On each side of a patrol robot's head a weatherproof housing holds a camera and tilts with it. This part is the housing's middle. Origin on the tilt axis, x away from the head, y forward, z up.

- Camera: 50 wide and 48 high about the y axis.
- Hub: enters from the head's side on the tilt axis, with its flange against x = -48. Its pilot is 35.9 mm across, with an O-ring 1.5 to 3.7 mm behind that face. Four M3 screws stand 42 mm apart in y and 24 in z.
- End caps close it at y = -96 and 90, each on a gasket squeezed to 2 mm. Their spigots go 14 mm in; each has M3 threads at top and bottom, 8 mm in from its seat.
- A sun shield screws to a flat at x = 51, at y = ±60 and z = -6.
- Loads: 8 N m about the tilt axis; 300 N down on the middle.
- The same part should fit left and right. 400 a year, outdoors.

The section is the same from end to end, and 400 a year carry the cost of a die, so the body is an extrusion in 6063-T6, sawn to 182 mm. That leaves 2 mm for the gasket at each end.

The profile is a 106 mm circle with flats 96 mm apart. The round walls are 3 mm, the flats 5 mm. The hub's side needs those 5 mm: its O-ring seals up to 3.7 mm deep in the 36 mm bore, behind a 1 mm lead-in, and the M3 threads need length. At 8 N m each hub screw takes 8 / (4 × 0.0242) = 83 N; the 300 N load acts 48 mm out from the flange and tips it about the flat's lower edge at z = -22.5, which pulls the upper two with about 190 N each.

A rib 24 mm high runs along the outer flat up to x = 51 as the shield's seat. It has threads at z = -6 and also at +6. Turned half round about its length, the same body therefore serves the other side.

The shield's threads are blind, as each side uses only two of the four. If they ran right through the 8 mm wall, the other two would be open holes into the housing, with only the shield's bare sheet over them, and the body wouldn't be weatherproof. The threads are 5 mm deep in 6 mm holes, which leaves 2 mm of wall, or 1.2 mm at the drill's point. The shield's designer is asked for M3 × 6 screws: through the 1.2 mm sheet they go 4.8 mm in, while an M3 × 8 would need 6.8 mm and strike the bottom before it clamps. The hub's screws need threadlocker, as their threads lead inside; the shield's get it only so that they don't shake loose.

The model, in build123d:

```python
"""Pod body."""

import math
from build123d import *

POD_SEAL = (3, 2)
POD_R = 53
POD_HALF = 48
POD_REAR = -96
POD_FRONT = 90
POD_WALL = 3
POD_SIDE = 5
POD_HUB_D = 36
POD_HUB_HOLES = (42, 24)
POD_SCREW_IN = 8
POD_LEAD_IN = 1
SHIELD_R = 51
SHIELD_Y = 0
SHIELD_HOLES = 120
SHIELD_SCREW_Z = -6
SIDES = (-1, 1)
X, Y, Z = Vector(1, 0, 0), Vector(0, 1, 0), Vector(0, 0, 1)
CUT = Mode.SUBTRACT


def tan(angle):
    return math.tan(math.radians(angle))


def at(origin, way=Z, x=None):
    """A place whose z points along way."""
    return Location(Plane(origin, x_dir=x, z_dir=way))


def grid(dx, dy, x=0, y=0):
    return [(x + i * dx / 2, y + j * dy / 2) for i in SIDES for j in SIDES]


def slab(w, l, z0, z1, r=0, spots=((0, 0),), mode=Mode.ADD, plane=Plane.XY):
    with BuildSketch(plane.offset(z0)) as sketch:
        with Locations(*spots):
            RectangleRounded(w, l, r) if r else Rectangle(w, l)
    extrude(sketch.sketch, z1 - z0, dir=plane.z_dir, mode=mode)


def drill(d, depth, places, start=-1):
    """Holes down the z of each place."""
    with Locations(*[p * Pos(0, 0, -(start + depth) / 2) for p in places]):
        Cylinder(d / 2, depth - start, mode=CUT)


POD_END_SCREWS = [at((0, y, s * POD_R), Z * s) for y in (POD_REAR + POD_SCREW_IN, POD_FRONT - POD_SCREW_IN) for s in SIDES]
POD_HUB_SCREWS = [at((-POD_HALF, y, z), -X) for y, z in grid(*POD_HUB_HOLES)]
POD_SHIELD_HOLES = [at((SHIELD_R, y, z), X) for y, z in grid(SHIELD_HOLES, 2 * SHIELD_SCREW_Z, SHIELD_Y)]


def pod_section(radius, half, y0, y1, mode=Mode.ADD, taper=0):
    """A circle with two flats, drawn out along Y; with taper it narrows toward y1."""
    with BuildSketch(Plane((0, y0, 0), X, Y * (y1 - y0))) as sketch:
        Circle(radius)
        Rectangle(2 * half, 3 * radius, mode=Mode.INTERSECT)
    extrude(sketch.sketch, abs(y1 - y0), taper=taper, mode=mode)


with BuildPart() as pod:
    rear, front = POD_REAR + POD_SEAL[1], POD_FRONT - POD_SEAL[1]
    pod_section(POD_R, POD_HALF, rear, front)
    slab(6, 24, -front, -rear, spots=[(SHIELD_R - 3, 0)], plane=Plane.XZ)  # the sun shield's seat
    pod_section(POD_R - POD_WALL, POD_HALF - POD_SIDE, POD_REAR, POD_FRONT, CUT)
    drill(POD_HUB_D, 6, [at((-POD_HALF, 0, 0), -X)])
    with Locations(at((POD_LEAD_IN - POD_HALF, 0, 0), -X)):  # lead-in of 30 degrees for the hub's O-ring
        Cone(POD_HUB_D / 2, POD_HUB_D / 2 + POD_LEAD_IN * tan(30), POD_LEAD_IN, align=(Align.CENTER, Align.CENTER, Align.MIN), mode=CUT)
    drill(3, 9, POD_HUB_SCREWS)
    drill(3, 5, POD_SHIELD_HOLES)  # blind M3 threads, as two of the four stay empty
    drill(2.5, 6, POD_SHIELD_HOLES)  # their tap drill
    drill(3.4, 5, POD_END_SCREWS)

result = pod.part
```
